A drone's folding arm is a square tube, 20 mm high with 1.5 mm walls. Steel screws with a 4.97 mm ground shank pass through it and through the body plates above and below. This part guides a screw through the tube and keeps the plates from crushing it.

- The tube's holes are 9 mm in the lower wall and 8 mm in the upper. The part goes in from below.
- The plates are 1.2 mm thick, and their inner faces are 21 mm apart. The arm must slide in between them with this part fitted.
- At the pivot, washers with a 9.2 mm bore lie on the tube.
- Side load from lift: up to 322 N at each plate.
- The plates' holes are reamed to 5 mm in line with this one.
- Outdoor use; 960 a year.

The screw needs one straight bore through both walls, and its clamping force needs a path past the thin tube. A turned bush in 6061-T6 gives both, and it reams together with the aluminium plates.

It is stepped: 8.95 mm in the lower wall and 7.95 mm in the upper, which leaves 0.05 mm on the diameter for glue. The shoulder sits 8.5 mm above the tube's middle, right under the upper wall, so the bush finds its own height while the glue sets. The end chamfers start 0.1 mm inside the walls, which leaves 1.4 mm of each wall to bear. The side loads act 22.2 mm apart at the plates but 18.4 mm apart at the walls, so each wall takes 322 x 22.2 / 18.4 = 389 N. At the upper wall that presses with 389 / (7.95 x 1.4) = 35 MPa, far below the 240 MPa at which 6061-T6 may yield.

The length is 20.8 mm. Each end stands 0.4 mm out of the tube and 0.1 mm clear of its plate. At the lock pin the plates bend in by that much and close on the bush, which spares the tube. At the pivot the washers take the clamping. Chamfers of 0.5 mm on both ends lead the arm in between the plates.

CAD program (CadQuery, mm):

```python
"""Arm bush. Its chamfered ends stand out of the tube, and lead the arm's tail in between the plates."""

import cadquery as cq

ARM, ARM_WALL, SHIM = 20, 1.5, 0.5
GAP = ARM + 2 * SHIM
PIN_SEAT = 5
BUSH_HOLES, BUSH_L, BUSH_LEAD = (9, 8), GAP - 0.2, 0.5
BOND = 0.05
BUSH_STEP = ARM / 2 - ARM_WALL


def bush_profile(holes, step, length, lead):
    """Radius and height of a stepped bush, from its small end down; z = 0 is the middle of the tube."""
    (large, small), end = [(hole - BOND) / 2 for hole in holes], length / 2
    return [(small - lead, end), (small, end - lead), (small, step), (large, step), (large, lead - end), (large - lead, -end)]


holes = BUSH_HOLES
step = BUSH_STEP
length = BUSH_L
lead = BUSH_LEAD
bore = PIN_SEAT

bush = (
    cq.Workplane("XZ")
    .polyline([(bore / 2, length / 2), *bush_profile(holes, step, length, lead), (bore / 2, -length / 2)])
    .close()
    .revolve(360, (0, 0), (0, 1))
)

result = bush
```
